- Holds a small gear motor by its front face, on a flat floor inside a robot.
- Motor: 16 mm across, 32 g, with an 8 mm pilot standing 1 mm out of its face and two M1.6 threads, 3 mm deep, 6 mm either side of the shaft.
- Floor: parallel to the shaft, 8.2 mm below its axis, reachable from underneath.
- The shaft carries a mitre gear whose back, a hub 8 mm across, is 4.5 mm in front of the motor's face. The block must fit in between.
- Torque up to 0.079 N m, with about 20 N at the gear's teeth, 11.4 mm in front of the motor's face. The gears need the shaft square and at the right height.
- Keep it little wider than the motor.
- Needed: 400 a year.

With only 4.5 mm between motor and gear, the block is a plate 4 mm thick, standing on its edge. At that thickness the edge still takes M2 threads, which plastic would hold poorly, so it is aluminium 6061-T6.

It is 16.4 mm wide, just over the motor. An 8.05 mm bore centres the pilot, and two 1.8 mm holes take the M1.6 screws. Their heads, 3 mm across and 1.6 mm high, reach past the gear's back, but clear its hub by 6 - 1.5 - 4 = 0.5 mm. The foot is 8.2 mm below the bore's axis, which holds the 16 mm motor 0.2 mm off the floor. Two M2 threads, 9.2 mm apart, come up into the foot from below. The motor's torque loads them with 0.079/0.0092 = 9 N. The gear's 20 N can also lift the shaft 11.4 mm in front of the foot's back edge, which pulls each screw, 2 mm from that edge, with 20 x 11.4/2/2 = 57 N.

The top ends 4.2 mm above the axis. That would leave under 0.2 mm of metal over the bore, so I open it there with a 5 mm slot. The pilot is too short to keep the shaft straight; the face that the motor is screwed against does that. This face, the whole profile and the motor's two screw holes are milled in one set-up, which keeps the face square to the foot and the shaft parallel to the floor.

CAD program (CadQuery, mm):

```python
"""Motor block. Z is the shaft's axis, from the motor's face toward the gear; the foot looks to -Y."""

import cadquery as cq

PLAY = 0.05  # of the motor's pilot in its bore
PITCH = {1.6: 0.35, 2: 0.4, 2.5: 0.45, 3: 0.5, 5: 0.8}
CLEAR = {1.6: 1.8, 2: 2.2, 2.5: 2.7, 3: 3.4}
FOOT_THREAD = 4.8
MOTOR_D = 16
MOTOR_PILOT = 8
MOTOR_SCREWS = [(6, 0), (-6, 0)]
MOTOR_BLOCK_W, MOTOR_BLOCK_T, MOTOR_RISE, MOTOR_BLOCK_TOP, PILOT_SLOT = 16.4, 4, 8.2, 4.2, 5
MOTOR_FEET = [4.6, -4.6]


def core_depth(d, depth):
    return depth + 1.75 * PITCH[d]


def blind_thread(body, face, points, d, depth):
    return (
        body.copyWorkplane(face)
        .pushPoints(points)
        .hole(d - PITCH[d], core_depth(d, depth))
        .pushPoints(points)
        .hole(d, depth)
    )


pilot_slot = cq.Workplane("XY").box(PILOT_SLOT, MOTOR_D, MOTOR_BLOCK_T, centered=(True, False, False))

block = (
    cq.Workplane("XY", origin=(0, -MOTOR_RISE, 0))
    .box(MOTOR_BLOCK_W, MOTOR_RISE + MOTOR_BLOCK_TOP, MOTOR_BLOCK_T, centered=(True, False, False))
    .edges("|Z and >Y")
    .fillet(2)
    .copyWorkplane(cq.Workplane("XY", origin=(0, 0, MOTOR_BLOCK_T)))
    .pushPoints([(0, 0)])
    .hole(MOTOR_PILOT + PLAY)
    .cut(pilot_slot)  # open where the wall would be too thin
    .pushPoints(MOTOR_SCREWS)
    .hole(CLEAR[1.6])
)
foot = cq.Workplane("XZ", origin=(0, -MOTOR_RISE, MOTOR_BLOCK_T / 2))
block = blind_thread(block, foot, [(x, 0) for x in MOTOR_FEET], 2, FOOT_THREAD)

result = block
```
